The far end of a 10 kV switch's rotor needs a bearing that centres it and stops it from moving outwards by more than about 1.5. Measured inwards from the outer face of the insulating end plate, the plate is 8 thick with a bore of 36, the rotor's shaft (20 square, corners rounded to 3) ends at 0 and has a 6 mm cross hole at 20, a loose spacer sleeve on the shaft ends at 30, and the nearest live metal, the end of a pin 26 from the axis, is at 39. It turns a quarter turn at a time in mineral oil under the rotor's weight of a few kilograms; 200 a year.

With live metal only 9 away from it, the collar is made of glass-epoxy, which also runs well enough in oil at a quarter turn a time.

A journal of 35.8 turns in the plate's 36 bore. Behind it a shoulder of 44 starts at 9.5, which leaves the 1.5 of end play before it meets the plate. The collar ends at 30, where it backs the sleeve. A 6 mm cross hole at 20 lies in the thick part and takes a pin through the shaft; a 40 pin stays below the 44 surface.

It is turned from rod. The square hole is 20.2, with corners of 3 to match the shaft, so a 6 mm cutter has to make it. At 30 deep that is a long reach, so it is milled from both ends. The journal keeps 4.9 of wall at the square's corners.

The part in CadQuery (millimetres):

```python
"""Thrust collar. The end plate's outer face is at z = -380, and z runs inwards from it."""

import cadquery as cq

FLOAT = 0.2
CROSS_PIN = 6
ROTOR_FLOAT = 1.5
DECK_T = 8
DECK_PITCH = 80
BAR_SQ = 20
BAR_R = 3
DECK_Z = [-140 - k * DECK_PITCH for k in range(4)]  # rear faces; the last is the end plate
JOURNAL_D = 36
THRUST_D = 44
THRUST_Z = DECK_Z[3] + 30
THRUST_PIN_Z = THRUST_Z - 10

thrust_rear = DECK_Z[3] + DECK_T + ROTOR_FLOAT
thrust = (
    cq.Workplane("XY", origin=(0, 0, thrust_rear))
    .circle(THRUST_D / 2)
    .extrude(THRUST_Z - thrust_rear)
)

square_hole = (
    cq.Workplane("XY", origin=(0, 0, DECK_Z[3] - 1))
    .rect(BAR_SQ + FLOAT, BAR_SQ + FLOAT)
    .extrude(THRUST_Z - DECK_Z[3] + 2)
    .edges("|Z")
    .fillet(BAR_R)
)

pin_hole = (
    cq.Workplane("YZ", origin=(0, 0, THRUST_PIN_Z))
    .circle(CROSS_PIN / 2)
    .extrude(THRUST_D, both=True)
)

collar = (
    cq.Workplane("XY", origin=(0, 0, DECK_Z[3]))
    .circle((JOURNAL_D - FLOAT) / 2)
    .extrude(THRUST_Z - DECK_Z[3])
    .faces("<Z")
    .edges()
    .chamfer(1)
    .union(thrust)
    .cut(square_hole)
    .cut(pin_hole)
)

result = collar
```
